We want a frame over the robot's shoulders that carries a depth camera above the body and hides its lead. Heights are from the torso's top plate. Two posts stand there, 292 mm apart. Each has a 22 mm collar up to 8 mm, then a 12.8 mm pin up to 73 mm with an M3 thread facing forward at 65 mm. The plastic shell above the plate has an 18 mm hole round each post.

The camera unit weighs about 0.2 kg and is 124 mm wide. It clamps on at the middle, 177.5 mm up, with a cross screw 51 mm to one side to keep its aim. Its lead is 3 mm thick and comes up through one post.

People will grab it, so allow for a 100 N push at the top. 200 a year.

One tube can be structure and cable duct at once. The posts' 12.8 mm pins and the shell's 18 mm holes leave room for 16 x 1.5 mm, whose 13 mm bore slips over the pins. It is 6061, bent on a mandrel as T4, then aged to T6 and painted: the bends stretch its outside by 18%, and T6 bears only about 10%.

A 100 N push in the middle puts 50 N on each leg, 104 mm above the pin's end: 5.2 N m, or 23 MPa in this section. Near a corner one leg may take almost all of it, which makes 46 MPa. The worst place is the lead's 10 mm hole: the top bar bends there with up to 7.3 N m, and the hole leaves it a section modulus of 103 mm3, so it bears 71 MPa. 6061-T6 yields at 240 MPa.

The corners are bent to a 45 mm radius, nearly three diameters, which keeps the bore open for the lead. Between them 202 mm stays straight, more than the camera unit's 124 mm.

The legs rest on the collars, and one M3 screw through the front wall of each fixes them. A cross hole 51 mm off the middle takes the camera's locking screw. A 10 mm hole near the middle, on the front, lets the lead out behind the camera.

CAD program (CadQuery, mm):

```python
"""Hoop. z is the height above the floor; the top plate's upper face, from which the brief measures, lies at z = 1380. The front is toward -y."""

import cadquery as cq

CLEAR = {2.5: 2.9, 3: 3.4, 4: 4.5, 5: 5.5, 6: 6.6, 8: 9, 10: 11}  # ISO 273 medium

TOP_PLATE_Z = 1368
TOP_PLATE = (330, 180, 12)
HOOP_X, HOOP_Z, HOOP_D, HOOP_WALL, HOOP_CORNER, HOOP_SCREW_Z, HOOP_COLLAR = 146, 1557.5, 16, 1.5, 45, 1445, 8
CAMERA_LOCK_X = 51
TOP_PLATE_TOP = TOP_PLATE_Z + TOP_PLATE[2]


def drill(places, d, depth):
    """Drills of diameter d at the (x, z) places, going in from the hoop's front."""
    return (
        cq.Workplane("XZ", origin=(0, -HOOP_D / 2 - 0.5, 0))
        .pushPoints(places)
        .circle(d / 2)
        .extrude(-(depth + 1))
    )


low = TOP_PLATE_TOP + HOOP_COLLAR
path = (
    cq.Workplane("XZ")
    .moveTo(-HOOP_X, low)
    .lineTo(-HOOP_X, HOOP_Z - HOOP_CORNER)
    .tangentArcPoint((-HOOP_X + HOOP_CORNER, HOOP_Z), relative=False)
    .lineTo(HOOP_X - HOOP_CORNER, HOOP_Z)
    .tangentArcPoint((HOOP_X, HOOP_Z - HOOP_CORNER), relative=False)
    .lineTo(HOOP_X, low)
    .wire()
)
hoop = (
    cq.Workplane("XY", origin=(-HOOP_X, 0, low))
    .circle(HOOP_D / 2)
    .circle(HOOP_D / 2 - HOOP_WALL)
    .sweep(path)
    .cut(drill([(-HOOP_X, HOOP_SCREW_Z), (HOOP_X, HOOP_SCREW_Z)], CLEAR[3], HOOP_WALL))
    .cut(drill([(CAMERA_LOCK_X, HOOP_Z)], CLEAR[3], HOOP_D))
    .cut(drill([(-3, HOOP_Z)], 10, HOOP_WALL + 3))  # the camera's lead
)

result = hoop
```
